This lid closes the memory card slot on top of a small camera pod. Heights count from the top of the slot's frame.
- Frame: 31 x 18 mm, with M2 threads 24 apart on its long centre line.
- Finger well in the middle: 17 x 11, 3.5 deep. Its floor holds the card's funnel, 13.9 x 3.6.
- A sponge gasket, 1 thick, lies on the frame. It must be squeezed to 0.7 each time, however hard the user tightens the screws.
- The card stands in a push-push socket, with its top edge at -0.3. It must not spring out on rough ground.
- The pod tilts close to other parts, so nothing may stand more than 4 above the frame.
- Splashes; opened after each hire; 80 a year.

The user's screwdriver can't be trusted to set the gasket, so the lid sets it. A lip under the plate reaches down 4.2 and stands on the well's floor, 3.5 deep. That leaves exactly 0.7 for the sponge, but only beside the lip. The screws pull 3.7 outside it, and a hard turn of 0.2 N m gives about 500 N at each. With the lip alone, that makes 146 MPa on the plate's section of 19 x 2, three times what sintered PA12 bears (48), and the plate's ends bend down and crush the sponge. So the plate has a stop under it round each screw hole, 4.8 across and 0.7 high. It lands on the frame and takes the screw's pull straight down: 500 N on its 13.6 mm2 make 37 MPa. The gasket's designer is asked to open its screw holes to 5 to let the stops through, which leaves 1 of sponge between each hole and the gasket's edges.

The lip is 16.6 x 10.6 outside, which also centres the lid in the well. It is 14 x 8 inside, just larger than the card's funnel, so it rests on the floor around it. Across it runs a rib, 3 wide, that ends level with the frame's top, 0.3 above the card. The card can't rise further than that.

The plate is 33 x 19 and 2 thick, slightly larger than the frame so that it covers the gasket's edge. Its top edge is chamfered. Two countersunk M2 screws lie flush, and the lid's top stands 2.7 above the frame. It is sintered in PA12 and sealed with paint.

The part in CadQuery (millimetres):

```python
"""Card cap. z = 0 is the plate's underside, 0.7 above the frame's top."""

import cadquery as cq

CLEAR = {1.7: 1.9, 2: 2.4, 2.2: 2.5, 2.5: 2.9, 3: 3.4, 4: 4.5}  # ISO 273 medium for the metric sizes
SINK = {2: 4.48, 2.5: 5.6, 3: 6.72}  # heads to ISO 10642
FRAME_W = 31
FRAME_D = 18
CAP_T = 2
CAP_PITCH = 24
WELL = (17, 11, 3.5)
CAP_GAP = 0.7
CAP_STOP_D = 4.8  # passes through holes of 5 in the gasket
SCREWS = [(CAP_PITCH / 2, 0), (-CAP_PITCH / 2, 0)]

plate = (
    cq.Workplane("XY")
    .rect(FRAME_W + 2, FRAME_D + 1)
    .extrude(CAP_T)
    .edges("|Z")
    .fillet(2)
    .faces(">Z")
    .edges()
    .chamfer(0.5)
)

# lip, which stands on the well's floor and sets the gasket's squeeze
lip = (
    cq.Workplane("XY")
    .rect(WELL[0] - 0.4, WELL[1] - 0.4)
    .rect(WELL[0] - 3, WELL[1] - 3)
    .extrude(-WELL[2] - CAP_GAP)
)

# rib that keeps the card in its socket
rib = cq.Workplane("XY").rect(WELL[0] - 1, 3).extrude(-CAP_GAP)

# stops on the frame, which keep the screws from bending the plate's ends
stops = cq.Workplane("XY").pushPoints(SCREWS).circle(CAP_STOP_D / 2).extrude(-CAP_GAP)

cap = (
    plate.union(lip)
    .union(rib)
    .union(stops)
    .faces(">Z")
    .workplane(origin=(0, 0, CAP_T))
    .pushPoints(SCREWS)
    .cskHole(CLEAR[2], SINK[2], 90)
)

result = cap
```
